Our cleaning robot touches skirting boards and chair legs all day, and its hard bumper would mark them. We want something on the bumper that meets them first.

Datum is the floor under the robot's centre. The bumper's outer face has a radius of 165 mm at a height of 19.5 mm and leans inward by 0.6° going up. It reaches 93° to each side of straight ahead. The face is free from its lower edge at 19.5 mm up to 35 mm, where a window begins. Nothing may stand out more than 3 mm, as the robot has to pass between chair legs.

The robot weighs 3.45 kg full and arrives at 0.3 m/s. Expect wet floors, detergent and sunlight. Quantity: 60,000 a year.

Each knock brings 0.5 × 3.45 × 0.3² = 0.16 J, many times a day, against paint and varnish. That asks for a soft skin, so I use TPE.

It is a band 6.5 mm high, from 21 to 27.5 mm above the floor, well below the window. It stands 1.2 mm proud, enough to touch an upright wall before the bumper does. It runs 84° to each side, so it covers the front and nearly all of both flanks and stops short of the bumper's ends.

It is injection moulded to the bumper's own curve. A straight strip bent round would pull at its ends; this one lies relaxed. The back follows the bumper's lean, so it bears over its whole height for bonding.

The outer edges are rounded by 0.8 mm and the upper and lower faces slope slightly, so the band slips over edges and leaves a mould that parts along its crest.

The part in CadQuery (millimetres):

```python
"""Bumper facing."""

import math
import cadquery as cq

DRAFT = 0.6
RADIUS = 165
BUMPER_Z = 19.5
FACING_Z0, FACING_Z1, FACING_T, FACING_ANGLE = 21, 27.5, 1.2, 84


def slope(angle):
    return math.tan(math.radians(angle))


def bumper_radius(z, depth=0):
    return RADIUS - depth - (z - BUMPER_Z) * slope(DRAFT)


profile = (
    cq.Sketch()
    .polygon([
        (bumper_radius(FACING_Z0), FACING_Z0),
        (RADIUS + FACING_T, FACING_Z0 + 0.3),
        (RADIUS + FACING_T, FACING_Z1 - 0.3),
        (bumper_radius(FACING_Z1), FACING_Z1),
        (bumper_radius(FACING_Z0), FACING_Z0),
    ])
    .vertices(">X")
    .fillet(0.8)
    .reset()
)

# revolved to each side of straight ahead (-Y)
facing = (
    cq.Workplane("XZ")
    .placeSketch(profile)
    .revolve(2 * FACING_ANGLE, (0, 0, 0), (0, 1, 0))
    .rotate((0, 0, 0), (0, 0, 1), -90 - FACING_ANGLE)
)

result = facing
```
